Three cables leave the foot of a sheet cover beside a motor on a moving simulator leg. A clamp there must hold them, so that the leg's swing does not tug at their plugs. A second clamp carries the cover's upper end and only guides three 3 mm leads, which lie together at +12. Each clamp is a facing pair of this part.

- Space under the cover: 106 mm wide and 40 mm deep, between the leg's flat side (belt case at the lower clamp, motor at the upper one) and the cover.
- Cables, measured across from the middle: 16 mm diameter at −26, 9 mm at +12 and 9 mm at +26, all halfway down the depth.
- The cables arrive with their plugs on and cannot be threaded through.
- The cover's M6 screw passes through the depth at the middle and draws the pair together.
- It must not cut the cable jackets.
- Quantity: 240 a year.

The plugs rule out closed holes, so the clamp parts through the cables' centres. Each half is 20 mm deep, and the pair fills the 40 mm under the cover. A width of 100 mm leaves 3 mm at either side.

The grooves are cut for 15.4 and 8.4 mm, which is 0.6 mm less than the cables. In the lower clamp the screw therefore squeezes each jacket by a set amount and then comes up against solid plastic. In the upper one the thin leads lie loose in a groove.

I mill the profile from a 20 mm acetal slab, which is softer on the jackets than metal. In so thick a slab a laser would leave the groove walls tapered by tenths of a millimetre, and the whole squeeze is only 0.6 mm. Then comes a 6.6 mm cross hole for the screw, with 4.5 mm of material to the nearest groove and 3.2 mm to its rounded edge. Turned over, the same piece makes the other half.

Below the lower clamp the cables bend over the grooves' ends at every swing of the leg, and sharp edges there would cut the jackets. Each cable is also 0.3 mm too wide for its groove at either side, and is pressed in past the parting edges as the screw closes the pair. The milled profile therefore rounds the grooves' edges along the parting face to a 1.5 mm radius. A corner-rounding cutter then follows the whole parting side on each face of the slab and rounds the grooves' ends to 1 mm. This leaves 18 mm of each groove's length at the full squeeze.

CAD program (build123d, mm):

```python
"""Cable block."""

from build123d import *

CLEAR = {3: 3.4, 4: 4.5, 5: 5.5, 6: 6.6, 8: 9, 10: 11, 12: 13}
SPACER_W = 100
SPACER_H = 40
SPACER_T = 20
GRIP = 0.6
PARTING_ROUND, END_ROUND = 1.5, 1  # spare the jackets; the parting edges have the larger radius, so that the ends' rounding runs on into the grooves
CABLE_D = 16
SIGNAL_D = 9
LEG_CABLES = ((-26, CABLE_D), (26, SIGNAL_D), (12, SIGNAL_D))  # place across the cover, and diameter: power and brake, encoder, switches
DOWN = (Align.CENTER, Align.CENTER, Align.MAX)


def radial(r, z, turn):
    """A place on a round face, its z pointing outward."""
    return Rot(0, 0, turn) * Pos(r, 0, z) * Rot(0, 90, 0)


def hole(d, depth):
    Cylinder(d / 2, depth, align=DOWN, mode=Mode.SUBTRACT)


with BuildPart() as block:
    with BuildSketch():
        RectangleRounded(SPACER_H, SPACER_W, 3)
        for y, d in LEG_CABLES:
            with Locations((0, y)):
                Circle((d - GRIP) / 2, mode=Mode.SUBTRACT)
        split(bisect_by=Plane.YZ)
    extrude(amount=SPACER_T)
    fillet(block.edges().filter_by(Axis.Z).group_by(Axis.X)[0].sort_by(Axis.Y)[1:-1], PARTING_ROUND)  # all but the block's own two corners
    fillet(block.edges().filter_by(GeomType.CIRCLE).filter_by(lambda edge: edge.radius > SIGNAL_D / 2 - GRIP), END_ROUND)  # the grooves' ends, and with them the whole parting side
    with Locations(radial(SPACER_H / 2, SPACER_T / 2, 0)):
        hole(CLEAR[6], SPACER_H)

result = block.part
```
